- A sacrificial part: it absorbs a robot's swivel energy once, if the drive overruns into its mechanical stop, and is then replaced.
- Energy 5.7 kJ. The castings behind should see no more than about 130 kN.
- It stands between two flat faces, parallel and 80 mm apart at first contact. One then swings about an axis 296 mm to the side of the tube's, and leans by 9° after 48 mm. On the tube's axis they may close by 50 mm before other parts touch.
- Room across: a channel 56 mm wide and 50.5 high.
- One face has a central M8 thread, 13 mm deep, to hold it.
- In normal use it carries only light touches. Dry and dusty.
- Two per robot, 2,400 a year.

Energy over allowed force sets the stroke: 5,700 J / 120 kN = 48 mm, inside the 50 available, but with only 2 mm to spare. A rubber block would throw the arm back, whereas a folding steel tube keeps the energy.

Mild steel S235 is ductile enough to fold without splitting. At 35 mm outside and 28 inside, the wall is 3.5 mm and its section 346 mm². A mean force of 120 kN is then 347 MPa, a fair figure for this steel once it has yielded and hardened. The force is a hand sum, so a crush test must confirm it, with one face swinging as in the robot. Under a mean of 5,700 J / 50 mm = 114 kN, the tube would not stop the arm before other parts touch.

The tube is turned from normalised bar to 80 mm long, with a 5 mm floor at one end. An M8 screw passes through a 9 mm hole in that floor, and its head sits inside the bore. After folding, 32 mm of length remain, so the 8 mm head is never struck. Blackening is enough protection.

The part in FreeCAD (millimetres):

```python
"""Crush tube."""

import FreeCAD as App
import Part
from FreeCAD import Vector

CLEAR = {3: 3.4, 4: 4.5, 5: 5.5, 6: 6.6, 8: 9, 10: 11, 12: 13.5, 16: 17.5, 20: 22}  # ISO 273
LEAD_IN = 0.5
d, bore, length, base = 35, 28, 80, 5
bolt_size = 8

tube = Part.makeCylinder(d / 2, length)
tube = tube.cut(Part.makeCylinder(bore / 2, length, Vector(0, 0, base)))
tube = tube.cut(Part.makeCylinder(CLEAR[bolt_size] / 2, length, Vector(0, 0, -1)))

# a lead-in on both outside rims and at the mouth of the bore
rims = [
    e for e in tube.Edges
    if isinstance(e.Curve, Part.Circle)
    and (abs(e.Curve.Radius - d / 2) < 1e-4 or abs(e.Curve.Center.z - length) < 1e-4)
]
tube = tube.makeChamfer(LEAD_IN, rims)

result = tube
Part.show(result)
```
